- Four of these clamp a motor's aluminium housing between its front flange and rear cover.
- Datum: the head's seat in the flange. The head lies in a notch 8 mm wide and 7 mm deep, under the gearbox's face.
- A 4.5 mm clearance hole runs from 0 to 162.5 mm; an M4 thread in cast aluminium follows, from 162.5 to 175 mm. The tip must not stand out behind.
- The joints have no dowels: friction at about 48 mm radius must carry 15 N m.
- The frame warms by up to 70 K from assembly.
- Tightened from the flange side. Splashes can reach it.
- 16,000 a year.

At 2,000 N each, four screws give 4 × 2,000 × 0.15 × 0.048 = 58 N m of friction, nearly four times the load. That takes about 1.6 N m of tightening.

Heat adds to the pull, as aluminium grows more than steel: 12 × 10⁻⁶ × 162.5 × 70 = 0.14 mm. A shank of 3.6 mm stretches at about 13 kN/mm, so this adds up to 1.8 kN. Together that is 3.8 kN on the thread's 8.8 mm² stress area, or 430 MPa, below the 640 MPa of class 8.8. A thicker shank would be stiffer and add more.

The screw is 172 mm long under its head. It engages 9.5 mm of aluminium, more than twice its diameter, and ends 3 mm short of the back. At 16,000 a year I cold-head it from 23MnB4, roll 20 mm of thread, temper it and plate it with zinc. The head is 7 × 4 mm with a 3 mm hexagon, and stays 3 mm below the gearbox's face.

The part in build123d (millimetres):

```python
"""Tie screw."""

from build123d import *

LEAD_IN, EDGE = 0.5, 0.3  # chamfers of seats, and of other edges
M4 = 4
TIE_HEAD, TIE_KEY = (7, 4), (3, 2.2)  # as ISO 4762 M4: diameter and height; across flats and depth
TIE_L, TIE_SHANK, TIE_THREAD_L = 172, 3.6, 20


def half_section(points):
    """The sketch that a round piece is revolved from; points are (diameter, z)."""
    with BuildSketch(Plane.XZ) as section:
        with BuildLine():
            Polyline(*[(d / 2, z) for d, z in points], close=True)
        make_face()
    return section.sketch


def tie_screw_points(thread_d):
    """From the tip to the head's top; the head bears on z = 0."""
    head, high = TIE_HEAD
    run_out = TIE_THREAD_L - TIE_L
    return [(0, -TIE_L), (thread_d - 2 * LEAD_IN, -TIE_L), (thread_d, LEAD_IN - TIE_L), (thread_d, run_out), (TIE_SHANK, run_out + EDGE),
            (TIE_SHANK, -EDGE), (TIE_SHANK + 2 * EDGE, 0), (head, 0), (head, high - EDGE), (head - 2 * EDGE, high), (0, high)]


with BuildPart() as screw:
    revolve(half_section(tie_screw_points(M4)), Axis.Z)
    with BuildSketch(Plane.XY.offset(TIE_HEAD[1])):
        RegularPolygon(TIE_KEY[0] / 2, 6, major_radius=False)
    extrude(amount=-TIE_KEY[1], mode=Mode.SUBTRACT)

result = screw.part
```
